A stepper motor's mounting plate has to stand 57.5 mm from a steel flange, square to it, on four equal distance pieces; that makes 600 a year. They sit on a 54 mm circle about the motor's axis. An M4 bolt passes through each and is tightened to about 3 kN. Inside the circle is a tube of 40 mm outside diameter, and beside the flange each piece passes through a 12 mm round notch in a plate. The motor weighs 1.3 kg, overhangs the plate by 100 mm and gives 1.2 N m. The pieces are in plain sight in a laboratory and get handled.

I start from bright stainless tube, since it needs no coating and only its ends need work. It is faced to length and polished.

The outside is 8 mm: 3 mm clear of the 40 mm tube and 2 mm clear of the notch all round. The 4.5 mm bore lets an M4 bolt through. The chamfered ends bear on 27 mm², so 3 kN of bolt load gives 111 MPa there, below the yield of the steel. The motor's torque adds only 1.2 / 0.027 / 4 = 11 N sideways on each piece, which friction under the bolt load carries.

A difference in length would tilt the motor, so the four pieces of a set are faced together to 57.5 mm. The outer edge of each end has a 0.3 mm chamfer.

The part in build123d (millimetres):

```python
"""Standoff."""

from build123d import *

NOTCH_X = 16.5
FLANGE_T = 6
FLANGE_X = NOTCH_X + FLANGE_T
PLATE_X = 80
STANDOFF_D = 8
STANDOFF_L = PLATE_X - FLANGE_X
STANDOFF_BORE = 4.5
UP = (Align.CENTER, Align.CENTER, Align.MIN)
DOWN = (Align.CENTER, Align.CENTER, Align.MAX)
X, Y, Z = Vector(1, 0, 0), Vector(0, 1, 0), Vector(0, 0, 1)


def facing(point, way, x_dir=None):
    """The place at a point whose z points the given way."""
    return Plane(origin=point, x_dir=x_dir or (Y if abs(way.X) > 0.9 else X), z_dir=way).location


def drill(points, out, d, depth, mouth=0):
    """Holes from the points into a face that looks the way out; mouth: the diameter of a 90 degree countersink."""
    with Locations(*[facing(p, out) for p in points]):
        Cylinder(d / 2, depth, align=DOWN, mode=Mode.SUBTRACT)
        if mouth:
            Cone(d / 2, mouth / 2, (mouth - d) / 2, align=DOWN, mode=Mode.SUBTRACT)


STANDOFF_EDGE = 0.3

with BuildPart() as standoff:
    Cylinder(STANDOFF_D / 2, STANDOFF_L, align=UP)
    chamfer(standoff.edges().filter_by(GeomType.CIRCLE), STANDOFF_EDGE)
    drill([(0, 0, 0)], -Z, STANDOFF_BORE, STANDOFF_L)

result = standoff.part
```
